Half a turn of a knob on a drilling machine's head changes the gear range by lifting a rod and its gears, about 6 kg, by 48 mm, and the crank between knob and rod is wanted, 40 a year. Distances run outward from the head's face along the knob's axis: a bearing boss with a 20 mm bore reaches from -12 to 26 mm and is fitted, with the crank already in it, through a 64 mm hole in the head; the rod's surface lies at -25 mm and its slot takes an 8 mm pin. The knob outside has a 20 mm bore 38 mm deep and a 5 mm cross pin 20 mm from the boss, and a spring ball in the boss at 17 mm, straight above the axis, should click in each range.

A lift of 48 mm in half a turn asks for a pin on a 24 mm radius. At both ends of the turn the pin stands straight below or above the axis, so the weight of rod and gears has no lever to turn the crank back.

Disc and shaft are turned in one piece from C45. The disc measures 62 mm and passes the 64 mm hole, with 3 mm of metal left outside the pin. It is 10.8 mm thick, which gives the pressed pin 10 mm of grip and keeps 2 mm from the rod.

The 19.95 mm shaft turns in the boss over 38 mm. The disc behind the boss and the knob before it hold it lengthwise, with 0.2 mm of play at each. It ends 36 mm beyond the boss, inside the knob, where a 5 mm cross hole takes the pin.

Two dimples, 1.2 mm deep and 180 degrees apart, catch the spring ball, so the hand feels when a range is reached. Friction aside, the lift needs at most 60 N x 24 mm = 1.4 N m.

CAD program (build123d, mm):

```python
"""Shift crank. z runs outward from the head's face along the knob's axis, which lies level in the machine; in the low range x points up."""

import math
from typing import NamedTuple
from build123d import *

CUT = Mode.SUBTRACT
UP = (0, 0, 1)
DOWN = (0, 0, -1)
RIGHT = (1, 0, 0)
RUN = 0.05
TIGHT = 0.02
OILWAY_D = 6
DRILL_POINT = 118
HEAD_WALL = 12
SHIFT = 48
CRANK_PIN_D = 8
KNOB_BOSS_H = 26
KNOB_SHAFT_D = 20
CRANK_Z = -23
DETENT_Z = 17
DETENT_DEEP = 1.2
KNOB_PIN_D = 5
KNOB_PIN_AT = 20


def extent(span):
    return span[1] - span[0]


def mid(span):
    return sum(span) / 2


def seat(point, way, across=None):
    """A place whose z points along way; its x points up, or to the right if z is upright."""
    return Plane(point, across or (RIGHT if abs(way[2]) > 0.99 else UP), way).location


def shifted(places, z):
    return [place * Pos(Z=z) for place in places]


def radial(r, angle, z, centre=(0, 0)):
    way = (math.cos(math.radians(angle)), math.sin(math.radians(angle)), 0)
    return seat((centre[0] + r * way[0], centre[1] + r * way[1], z), way)


class Holes(NamedTuple):
    """Like holes, which start at these places and run against their z. With a pitch they are tapped; a fit is reamed or bored; a flat floor bears a head; a lead only chamfers a mouth."""
    d: float
    deep: float
    places: list
    pitch: float = 0
    fit: bool = False
    flat: bool = False
    lead: bool = False


def boss(d, zs, *places, mode=Mode.ADD):
    """A cylinder along the z of each place."""
    with Locations(*[place * Pos(Z=mid(zs)) for place in places or [Location()]]):
        Cylinder(d / 2, abs(extent(zs)), mode=mode)


def bore(d, zs, *places):
    boss(d, zs, *places, mode=CUT)


def turned(*profile, mode=Mode.ADD):
    """A closed profile of (diameter, z), revolved about z."""
    with BuildSketch(Plane.XZ) as section:
        Polygon(*[(d / 2, z) for d, z in profile], align=None)
    revolve(section.sketch, Axis.Z, mode=mode)


def stepped(start, *steps, hole=0, lead=0.5):
    """A shaft from z = start through steps of (diameter, to z), with a lead-in at both ends, of its hole too."""
    profile, z = [], start
    for d, to in steps:
        profile += [(d, z), (d, to)]
        z = to
    first, last = steps[0][0], steps[-1][0]
    inside = [(hole + 2 * lead, z), (hole, z - lead), (hole, start + lead), (hole + 2 * lead, start)] if hole else [(0, z), (0, start)]
    turned((first - 2 * lead, start), (first, start + lead), *profile[1:-1], (last, z - lead), (last - 2 * lead, z), *inside)


def cross_hole(d, across, *zs, angle=0):
    """For a pin, right through a round of that size."""
    return [Holes(d, across + 1, [radial(across / 2, angle, z) for z in zs])]


def drill(holes):
    for like in holes:
        if like.lead:
            with Locations(*like.places):
                Cone(like.d / 2 - 1, like.d / 2 + like.deep, like.deep + 1, align=(Align.CENTER, Align.CENTER, Align.MAX), mode=CUT)
        else:
            bore(like.d, (-like.deep, 0.5), *like.places)
        if like.d == OILWAY_D and not like.pitch:
            with Locations(*shifted(like.places, -like.deep)):
                Cone(0, like.d / 2, like.d / 2 * math.tan(math.radians(90 - DRILL_POINT / 2)), align=(Align.CENTER, Align.CENTER, Align.MAX), mode=CUT)


CRANK_HOLES = [Holes(CRANK_PIN_D - TIGHT, -CRANK_Z - HEAD_WALL + 1, [seat((-SHIFT / 2, 0, CRANK_Z), DOWN)], fit=True), *cross_hole(KNOB_PIN_D, KNOB_SHAFT_D, KNOB_BOSS_H + KNOB_PIN_AT, angle=90)]

with BuildPart() as crank:
    stepped(CRANK_Z, (62, -HEAD_WALL - 0.2), (KNOB_SHAFT_D - RUN, KNOB_BOSS_H + 36))
    drill(CRANK_HOLES)
    with Locations(*[radial(KNOB_SHAFT_D / 2 - DETENT_DEEP, angle, DETENT_Z) for angle in (0, 180)]):  # a dimple for each range
        Cone(0, 2.5, 1.5, align=(Align.CENTER, Align.CENTER, Align.MIN), mode=CUT)

result = crank.part
```
